A hand hole in the slanted face of a robot's cast aluminium elbow needs a removable cover that keeps weld spatter and dust off the plugs behind it. From the centre of the hole, which is 64 × 30 mm, the housing has M4 threads at x = ±39 mm, y = ±14 mm, on an as-cast flat of about 102 × 46 mm; the cover must also hold a bought blanking plug, made for a 20 mm hole in sheet of 2 mm, at its centre. It bears no load, moves with the arm, and is needed 1,500 times a year.

Nothing presses on this cover, so a flat sheet is enough, and the plug's barb settles its thickness at 2 mm. Aluminium 5052 doesn't rust where the paint gets chipped, and adds little weight to a moving arm.

The plate is 94 × 44 mm. That laps the hole by 15 mm at the ends and 7 mm along the sides, and stays on the flat, which is only 46 mm wide. The 9 mm corners leave no sharp points on the arm.

Four 4.5 mm holes take the M4 screws, and a 20 mm hole in the middle takes the plug. Laser cutting makes the outline and all five holes in one go with no tool to pay for. Tumbling then breaks the edges before painting.

There is no gasket. The cover stops spatter and most dust, but not a jet of water.

The part in OpenSCAD (millimetres):

```openscad
// Access cover.

$fn = 96;

eps = 0.01;

lid_t = 2;  // flat covers of the hand holes
access_lid = [94, 44];
access_lid_r = 9;
access_lid_screws = [39, 14];
access_plug_d = 20;
clear_m4 = 4.5;

module four(u, v) {
    for (x = [-u, u], y = [-v, v])
        translate([x, y, 0])
            children();
}

// Plain hole through the lid.
module pierce(d) {
    translate([0, 0, -eps])
        cylinder(d = d, h = lid_t + 2 * eps);
}

difference() {
    linear_extrude(lid_t)
        offset(r = access_lid_r)
            square(access_lid - 2 * [access_lid_r, access_lid_r], center = true);

    four(access_lid_screws[0], access_lid_screws[1])
        pierce(clear_m4);

    pierce(access_plug_d);
}
```
